- Holds an infrared distance sensor that watches the floor ahead of a robot for stairs.
- Datum: a point on the chassis top, 46 mm above the floor; x along the line of sight in plan, z up.
- Chassis: M3 threads at x -10, y ±6.
- Sensor: 3.6 g, body 29.5 x 13 mm, ears 44.5 x 7.5 mm with two holes for M3 screws, 37 mm apart across the line of sight. The middle of its back belongs at x 6, z 26.
- It must look 13° downward. Its screws go in from the front, and nobody can reach behind it with a nut.
- An M8 nut, 15 mm over its corners, stands at x -20, y 19, on the left for one sensor and on the right for the other.
- Dry; light knocks and vibration.
- Two per robot, 4,000 a year.

Aim matters most here. The sensor sits about 72 mm above the floor, so it sees the floor 72 / tan 13° = 312 mm ahead, and one degree of error moves that by about 25 mm. A bent steel strip keeps its angle; 2 mm DC01 is far stronger than 3.6 g needs, but it takes four turns of M3 thread, so no nuts are wanted behind the sensor.

The foot is 16 x 22 mm with two 3.4 mm holes. The strip is folded up by 77°, which gives the 13° dip without shims. At the top it widens to a 47 x 10 mm head, which backs the full width of the ears.

The outline is symmetrical, so one part serves both sides. Its rounded rear corners stay more than 2 mm clear of the nut either way. Laser cutting and one fold need no press tool. Zinc plating keeps off rust.

CAD program (OpenSCAD, mm):

```openscad
// Range bracket.

$fn = 96;

RANGE_DIP = 13;
RANGE_PITCH = 37;
RANGE_T = 2;
RANGE_FOOT = 16;
RANGE_STEM = 22;
RANGE_AT = 27;
RANGE_HEAD = 10;
RANGE_SCREW = [-10, 6];
SIDES = [-1, 1];
CORNER = 3;
eps = 0.01;

function radial(r, degrees) = r * [cos(degrees), sin(degrees)];

function arc(centre, r, from, to, steps = 24) =
    [for (i = [0 : steps]) centre + radial(r, from + (to - from) * i / steps)];

// The bent strip in x and z, slightly long at both ends.
module range_section() {
    rise = 90 - RANGE_DIP;
    outer = 2 * RANGE_T;
    centre = [-outer * tan(rise / 2), outer];
    end = radial(RANGE_AT + RANGE_HEAD / 2 + eps, rise);
    polygon(concat(
        [[-RANGE_FOOT - eps, 0]],
        arc(centre, outer, -90, rise - 90),
        [end, end + radial(RANGE_T, rise + 90)],
        arc(centre, RANGE_T, rise - 90, -90),
        [[-RANGE_FOOT - eps, RANGE_T]]
    ));
}

// Outline of the foot and stem from above, rounded at the free end of the foot.
module foot_outline() {
    hull() {
        for (s = SIDES)
            translate([CORNER - RANGE_FOOT, s * (RANGE_STEM / 2 - CORNER)])
                circle(CORNER);
        translate([0, -RANGE_STEM / 2])
            square([RANGE_FOOT, RANGE_STEM]);
    }
}

module head_outline() {
    offset(r = CORNER)
        square([RANGE_PITCH + RANGE_HEAD - 2 * CORNER, RANGE_HEAD - 2 * CORNER], center = true);
}

// Centre of the head's face: x across the bracket, y up the stem, z out of the face.
module range_face() {
    rotate([0, RANGE_DIP, 0])
        translate([0, 0, RANGE_AT])
            rotate([90, 0, 90])
                children();
}

difference() {
    intersection() {
        rotate([90, 0, 0])
            linear_extrude(RANGE_PITCH + RANGE_HEAD + 2, center = true)
                range_section();
        union() {
            // Foot and stem, up into the head
            translate([0, 0, -1])
                linear_extrude(RANGE_AT * cos(RANGE_DIP) + 1)
                    foot_outline();
            range_face()
                translate([0, 0, -RANGE_T - 1])
                    linear_extrude(RANGE_T + 2)
                        head_outline();
        }
    }

    for (s = SIDES) {
        translate([RANGE_SCREW[0], s * RANGE_SCREW[1], -1])
            cylinder(d = 3.4, h = RANGE_T + 2);
        range_face()
            translate([s * RANGE_PITCH / 2, 0, -RANGE_T - 1])
                cylinder(r = 1.5, h = RANGE_T + 2);
    }
}
```
